- Closes the space under a water heater's top cover round the hot flue and the pipes, so that liquid foam poured in beside it reaches neither the flue nor the cover's clearance holes. It stays in as insulation.
- Datum: the heater's axis. The flue is 80 mm in diameter, on the axis.
- On a 101.6 mm radius: two water pipes of 26.9 mm, left and right, and at the back an anode with a hexagon head, 27 mm across flats.
- The cover's holes round these are 88, 36, 36 and 40 mm.
- The foam enters through a 25 mm hole, 175 mm behind the axis, which must stay open.
- Height from the port mouths to the cover: 25 mm, to be filled by two of these parts, one on the other.
- Below them the tank's domed head falls away from the flue, to 26 mm under the felt at a radius of 135 mm. Foam rises into that room too.
- It touches the flue, so it must not burn or melt.
- 200,000 a year.

Contact with the flue rules out plastic foam, so this is a disc of glass fibre felt. Two layers of 12 mm fill 24 of the 25 mm under the cover.

The disc is 270 mm in diameter. That leaves 20 mm of felt outside the anode's hole as a dam, and ends 27 mm short of the foam's filling hole.

The holes fit closely, as they are the seal. The flue's is 80 mm, the same as the tube. Those for the water pipes are 26 mm, a little under the pipe, so the felt grips. The anode's is 26 mm too: the felt grips the flats of its 27 mm hexagon and gives by 2.6 mm at the corners, over which it measures 31.2 mm. A hole of 32 mm would clear the corners, but leave 2.5 mm open at each flat, where foam from below could rise to the cover's hole. All are smaller than the holes in the cover, so felt lies under every gap.

A steel-rule die cuts outline and holes in one stroke. The shape is flat and its webs are wide, so it doesn't tear when it is pushed down over the pipes.

The part in CadQuery (millimetres):

```python
"""Flue collar. Keeps the foam from the flue, and from the cover's holes round nipples and anode."""

import cadquery as cq

FLUE_D = 80
PORT_R = 101.6
HOT, COLD, ANODE = (-PORT_R, 0), (PORT_R, 0), (0, PORT_R)
MAT_T = 12
COLLAR_D = 270
COLLAR_HOLES = [((0, 0), FLUE_D), (HOT, 26), (COLD, 26), (ANODE, 26)]  # the felt grips the pipes and the anode's hexagon

result = cq.Workplane("XY").circle(COLLAR_D / 2)
for at, d in COLLAR_HOLES:
    result = result.moveTo(*at).circle(d / 2)
result = result.extrude(MAT_T)
```
